Side plate of the arm that holds lamps, cameras and a bumper out ahead of an underwater vehicle. Four a year, two per vehicle.

- Datum: top front corner; x aft, y down.
- At x = 0 it is welded to a cross beam 100 mm high.
- At x = 523 it is welded to an upright root plate 233 mm high, which bolts to the frame.
- A second cross tube, 100 mm high, is welded to its inner face from x = 285 to 335.
- Flat strips close the arm along the top and the underside.
- Load: the front assembly weighs about 60 kg. With a factor of 3 for launching, each side carries 0.9 kN at its front end.
- The neighbours are aluminium. Sea water must drain freely.

Bending grows from nothing at the front to 0.9 kN × 523 mm = 470 N m at the root, so the plate grows as well: 100 mm deep at the beam and 229 at the root plate.

At 6 mm thick the root sees only about 9 MPa, so the middle of the plate can go. Four holes of 50, 64, 80 and 96 mm grow with the depth. At the two largest the stress is still about 10 MPa. They take out a fifth of the area and let water through. The gap between the third and the fourth hole is wider: the second cross tube is welded there and needs whole plate.

It is aluminium 6061-T6, to weld to its neighbours. Outline and holes come off the laser together. The edges are broken on the router, as the plate is too long to tumble.

The part in FreeCAD (millimetres):

```python
"""Light arm web. The origin is the top front corner; x points aft, but y points up, so the plate lies at negative y."""

import FreeCAD as App
import Part
from FreeCAD import Vector

BEAM = 100
WALL = 6
PLATE = 12
PORCH = 280
LIGHT_Y = -305
LIGHT_BEAM = 50
LIGHT_ROOT = 233
LIGHT_REACH = PORCH - PLATE - LIGHT_Y - LIGHT_BEAM
LIGHT_HOLES = ((55, 56, 50), (135, 64, 64), (228, 76, 80), (445, 110, 96))  # back, down, diameter

points = [(0, -BEAM), (LIGHT_REACH, 4 - LIGHT_ROOT), (LIGHT_REACH, 0), (0, 0)]
outline = Part.makePolygon([Vector(x, y, 0) for x, y in points + points[:1]])
web = Part.Face(outline).extrude(Vector(0, 0, WALL))
for back, down, diameter in LIGHT_HOLES:
    web = web.cut(Part.makeCylinder(diameter / 2, WALL + 2, Vector(back, -down, -1)))

result = web
Part.show(result)
```
